A driverless truck's drive unit hangs on a flat steel plate, which is screwed up against four small supports inside the welded chassis. Design the support.

- It is joined by one edge to a vertical steel wall and stands out level from it.
- One M12 cap screw passes down through it into the drive plate. The screw's axis is 22 mm from the wall.
- Between support and drive plate lies a shim washer, 30 mm outside, about 1.5 mm thick. It needs a full, flat seat.
- The drive plate runs on under the support, to 3 mm from the wall. At two of the supports, a window in the wall starts 3 mm above the support's top.
- Worst load at the screw's axis: 11 kN upwards, with the wheel turned sideways under braking.
- Welding may shift the support by a millimetre or two, yet all four screws must meet their threads.
- 240 a year.

The support is a short cantilever, so plain plate does the job. I cut it by plasma from S355, 60 wide, 40 deep and 19.05 thick, and weld its back edge to the wall.

At the wall the bending stress is 11 kN x 22 mm / (60 x 19.05² / 6) = 67 MPa, well below the steel's 345 MPa yield at this thickness.

The 40 mm depth follows from the shim. Its edge reaches 22 + 15 = 37 mm from the wall, so the whole washer is seated. On the other side, 7 mm stays free between washer and wall.

That is still no room for a weld fillet. The drive plate begins 3 mm from the wall, only 1.5 mm below the pad, and a 6 mm fillet is still 3 mm deep there, so the plate would strike it. Above, the window leaves just 3 mm of wall. So the pad's back edge is bevelled 6 mm at 45°, above and below, and the welds are laid in the bevels and ground flush underneath. The lower bevel ends 1 mm short of the washer. If only 3 mm of each weld's depth counts, the bending stress in them is 11 kN x 22 mm / (60 x 3 x 16) = 84 MPa, which they bear easily.

The 13.5 mm hole is drilled after welding, from one jig that spans all four supports. Drilled earlier, it would move with the weld's pull. The shims then take up differences in height, so the pad's face needs no machining.

The model, in CadQuery:

```python
"""Drive pad."""

import cadquery as cq

T_DECK = 19.05
CLEARANCE = {3: 3.4, 4: 4.5, 5: 5.5, 6: 6.6, 8: 9, 10: 11, 12: 13.5, 16: 17.5}
PAD = (60, 40)
PAD_SCREW = 22
PAD_BEVEL = 6  # at 45 degrees; the welds fill it, flush underneath

width, reach = PAD
pad = (  # z is its screw's axis, and its wall lies toward -y
    cq.Workplane("XY")
    .moveTo(0, reach / 2 - PAD_SCREW)
    .rect(width, reach)
    .moveTo(0, 0)
    .circle(CLEARANCE[12] / 2)
    .extrude(T_DECK)
    .faces("<Y")
    .edges("|X")
    .chamfer(PAD_BEVEL)  # the back edge, above and below
)

result = pad
```
